This part forms the side walls and ceiling of a shaker's 60 °C chamber, which is wiped with 70% ethanol; 600 are needed a year. From the cabinet's middle (x), front (y) and underside (z), it stands on channels at z = 30, joins a 930 mm wide floor and a back wall with its rear face at y = 626, and seals on the back of a front frame at y = 2.7, which has a 920 mm opening up to z = 500, screw holes at x = ±479, z = 260 and 460, and a 15 mm cable hole at x = -478, z = 100. The table's parts sweep to x = ±456, door stays swing from x = ±488.5 outward, their nuts pass at z = 146, from x = ±483.5, as the door is hung, tubes of 17.5 and 14.5 mm enter on the right at y = 153, z = 166 and y = 151, z = 131, and 20 mm of insulation must fit under a roof at z = 528.8.

Both walls and the ceiling are one sheet, so the upper corners are bends and not seams that could leak. It is laser-cut and bent from 1 mm stainless 304, which welds to the floor and back wall and needs no paint against ethanol.

- *Width:* the walls stand 930 mm apart inside, 9 mm clear of the sweeping table on each side.
- *Height:* the ceiling lies at z = 505, just above the opening. That leaves 22.8 mm under the roof for the insulation.
- *Front flanges:* the sheet turns outward at the sides and up at the top to give the sealant a flat face on the frame. The side flanges end at x = ±487, 1.5 mm short of the stays. They stop below the ceiling's bend, so the bends do not run into each other.
- *Notches:* 16 mm high gaps in the flange edges let the stays' nuts through when the door is hung.
- *Holes:* 2.8 mm pilots take 3.5 mm tapping screws. The tube holes are 17 and 14 mm, 0.5 mm under the tubes, so the silicone grips.

CAD program (build123d, mm):

```python
"""Hood. Side walls and ceiling of the chamber; it stands on the channels."""

from math import cos, radians, sin
from build123d import *

HALF = 535
SKIN, PAN, LINER = 1.2, 1.5, 1  # sheet thicknesses
FACE = SKIN + PAN
PILOT = 2.8
NOTCH_H = 27
CHANNEL = 3
PORTS = [(153, 166, 17), (151, 131, 14)]  # y, z, diameter
ROOM = 465
CEILING = 505
WALL = 625
LINER_SCREWS = [(s * 479, z) for s in (-1, 1) for z in (260, 460)]
HARNESS_AT, HARNESS_D = (-478, 100), 15  # it passes the harness's plugs
PLATE_Z = NOTCH_H + CHANNEL
PIVOT = (-21, 97)
STAY_X = 490.5
STOP_R = 80
STOP_ANGLE = -52
SWING = 90


def polar(r, angle, about=(0, 0)):
    return (about[0] + r * cos(radians(angle)), about[1] + r * sin(radians(angle)))


NUT_Z = polar(STOP_R, STOP_ANGLE + SWING, PIVOT)[1]
CUT = Mode.SUBTRACT
BOTH = (-1, 1)


def across(axis, at):
    """A sketch plane square to an axis: X gives (y, z), Y gives (x, z), Z gives (x, y)."""
    return {"X": Plane.YZ.offset(at), "Y": Plane.XZ.offset(-at), "Z": Plane.XY.offset(at)}[axis]


def prism(sketch, axis, span, mode=Mode.ADD):
    faces = [across(axis, span[0]) * f for f in sketch.faces()]
    extrude(faces, span[1] - span[0], dir=[int(axis == a) for a in "XYZ"], mode=mode)


def block(xs, ys, zs, mode=Mode.ADD):
    with Locations(tuple(sum(v) / 2 for v in (xs, ys, zs))):
        Box(*(abs(b - a) for a, b in (xs, ys, zs)), mode=mode)


def rounds(d, points, axis, span, mode=Mode.ADD):
    with BuildSketch(mode=Mode.PRIVATE) as s, Locations(*points):
        Circle(d / 2)
    prism(s.sketch, axis, span, mode)


def holes(d, points, axis, span=(-1000, 1000)):
    rounds(d, points, axis, span, CUT)


def bent(path, t, axis, span):
    """Sheet of thickness t whose middle follows path."""
    with BuildLine(mode=Mode.PRIVATE) as line:
        FilletPolyline(*path, radius=1.5 * t if t < 3 else 2 * t)
    with BuildSketch(mode=Mode.PRIVATE) as s:
        for side in (Side.LEFT, Side.RIGHT):
            make_face(line.wire().offset_2d(t / 2, side=side).edges())
    prism(s.sketch, axis, span)


def nut_gates():
    """The nuts of the stop pins pass here when the door is hung."""
    for s in BOTH:
        block((s * (STAY_X - 8.5), s * STAY_X), (0, 5), (NUT_Z - 8, NUT_Z + 8), CUT)


with BuildPart() as p:
    t = LINER / 2
    x, y, z = ROOM + t, FACE + t, CEILING + t
    bent([(-x, PLATE_Z), (-x, z), (x, z), (x, PLATE_Z)], LINER, "Y", (FACE + 3, WALL + LINER))
    bent([(y, z + 20), (y, z), (50, z)], LINER, "X", (2 - ROOM, ROOM - 2))
    for s in BOTH:
        bent([(s * (ROOM + 22), y), (s * x, y), (s * x, 50)], LINER, "Z", (PLATE_Z, CEILING - 2))
    nut_gates()
    holes(PILOT, LINER_SCREWS, "Y")
    holes(HARNESS_D, [HARNESS_AT], "Y")
    for y, z, d in PORTS:
        holes(d, [(y, z)], "X", (0, HALF))

result = p.part
```
